Inside a rover's body a flat bar links the left and right suspension. It swings ±8.6° about an upright axis, and this part is the fixed axle that it turns on.

Heights are from the top of the floor:
- The bar runs on two ball bearings, 12 x 24 x 6, stacked from 27 to 39.
- Two rods pull the bar in the same direction, at height 33, with up to 1,720 N together, forward or aft.
- The 4 mm floor has four countersunk 5.5 mm holes on a 42 circle, with screws from below.
- The bearings must not lift off.

Two are needed a year.

The post is a short cantilever, so its root decides the size. I turn foot and stem in one piece from 303 stainless; a joint there would sit at the highest stress.

The stem is 15 mm thick, which also gives the lower bearing a shoulder that touches only its inner ring. A 2 mm cone eases the corner at the foot. Just above it, 1,720 N x 25 mm is 43 N m, or about 130 MPa. Where the 12 mm journal begins the lever is only 6 mm, and the stress falls to about 61 MPa.

The journal is 12.01, a light press for the inner rings. A circlip groove at 39.1 keeps them down. The foot is 56 mm wide and 6 thick, with four M5 threads right through, so the screws from below need no nuts.

CAD program (build123d, mm):

```python
"""Bar post."""

import math
from collections import namedtuple
from build123d import *

FINE = {16: 1.5, 30: 1.5}
PITCH = {2: 0.4, 3: 0.5, 4: 0.7, 5: 0.8, 6: 1.0, 8: 1.25, **FINE}  # ISO 261
CLEAR = {3: 3.4, 4: 4.5, 5: 5.5, 6: 6.6, 8: 9.0}  # ISO 273 medium
REAMED, REAMER_ROOM = 0.2, 2  # a reamed hole is drilled so much smaller, and so much deeper
SUNK_HEAD = 2.24  # ISO 10642 head over thread diameter
UP = (0, 0, 1)
UNDER = (Align.CENTER, Align.CENTER, Align.MAX)
Holes = namedtuple("Holes", "kind at along size depth blind", defaults=[False])


def polar(radius, angle):
    return radius * math.cos(math.radians(angle)), radius * math.sin(math.radians(angle))


def bolt_circle(circle, count, start=0, about=(0, 0)):
    return moved([polar(circle / 2, start + 360 * k / count) for k in range(count)], about)


def moved(points, by):
    return [(x + by[0], y + by[1]) for x, y in points]


def on(points, z):
    return [(x, y, z) for x, y in points]


BELLY_Z = 298
PIVOT_Z = 405
EDGE = 0.5  # lead-in chamfer
ON_JOURNAL = 0.01
BAR_BEARING = 12, 24, 6  # 6901
BAR_CLIP = 11.5, 16, 1.0  # DIN 471 12
CLIP_PLAY = 0.1
BAR_JOURNAL_D = BAR_BEARING[0] + ON_JOURNAL
FLOOR_T = 4
FLOOR_Z = BELLY_Z + FLOOR_T
LEVER_L = 70
TIE_ROD_Z = PIVOT_Z - LEVER_L
POST_FOOT_D, POST_FOOT_T, POST_SHOULDER_D = 56, 6, 15
POST_SEAT_Z = TIE_ROD_Z - BAR_BEARING[2] - FLOOR_Z
POST_CLIP_Z = POST_SEAT_Z + 2 * BAR_BEARING[2] + CLIP_PLAY
POST_BOLTS = bolt_circle(42, 4, 45)
BAR_POST = [
    (0, 0), (POST_FOOT_D, 0, EDGE), (POST_FOOT_D, POST_FOOT_T, EDGE), (POST_SHOULDER_D, POST_FOOT_T, 2), (POST_SHOULDER_D, POST_SEAT_Z),
    (BAR_JOURNAL_D, POST_SEAT_Z), (BAR_JOURNAL_D, POST_CLIP_Z + 4, EDGE), (0, POST_CLIP_Z + 4),
]
BAR_POST_HOLES = [Holes("tapped", on(POST_BOLTS, 0), UP, 5, POST_FOOT_T)]


def facing(points, along):
    """A place at each point whose -z runs along the given way, as a drill or a screw's shank does."""
    return [Location(Plane(tuple(p), z_dir=-Vector(along))) for p in points]


def drill(points, along, d, depth):
    with Locations(*facing(points, along)):
        Cylinder(d / 2, depth, align=UNDER, mode=Mode.SUBTRACT)


def cut_holes(table):
    for holes in table:
        drill(holes.at, holes.along, CLEAR[holes.size] if holes.kind == "sunk" else holes.size, holes.depth)
        if holes.kind == "tapped" and holes.blind:
            drill(holes.at, holes.along, holes.size - PITCH[holes.size], holes.depth + 3 * PITCH[holes.size])
        if holes.kind == "reamed" and holes.blind:
            drill(holes.at, holes.along, holes.size - REAMED, holes.depth + REAMER_ROOM)
        if holes.kind == "sunk":
            head = SUNK_HEAD * holes.size / 2
            with Locations(*facing(holes.at, holes.along)):
                Cone(1, head, head - 1, align=UNDER, mode=Mode.SUBTRACT)


def chamfered(outline):
    """The corners (radius, z) of a turned outline, with its chamfers cut."""
    corners, points = [Vector(row[0] / 2, row[1]) for row in outline], []
    for k, (row, corner) in enumerate(zip(outline, corners)):
        neighbours = corners[k - 1], corners[(k + 1) % len(corners)]
        points += [corner + (n - corner).normalized() * row[2] for n in neighbours] if len(row) > 2 else [corner]
    return [(p.X, p.Y) for p in points]


def turn(outline, mode=Mode.ADD):
    with BuildSketch(Plane.XZ) as half:
        Polygon(*chamfered(outline), align=None)
    revolve(half.sketch, Axis.Z, mode=mode)


def clip_levels(clip, z):
    return z, z + clip[2] + CLIP_PLAY


def clip_groove(clip, z):
    (groove, outside, _), (low, high) = clip, clip_levels(clip, z)
    turn([(groove, low), (outside, low), (outside, high), (groove, high)], Mode.SUBTRACT)


with BuildPart() as post:
    turn(BAR_POST)
    clip_groove(BAR_CLIP, POST_CLIP_Z)
    cut_holes(BAR_POST_HOLES)

result = post.part
```
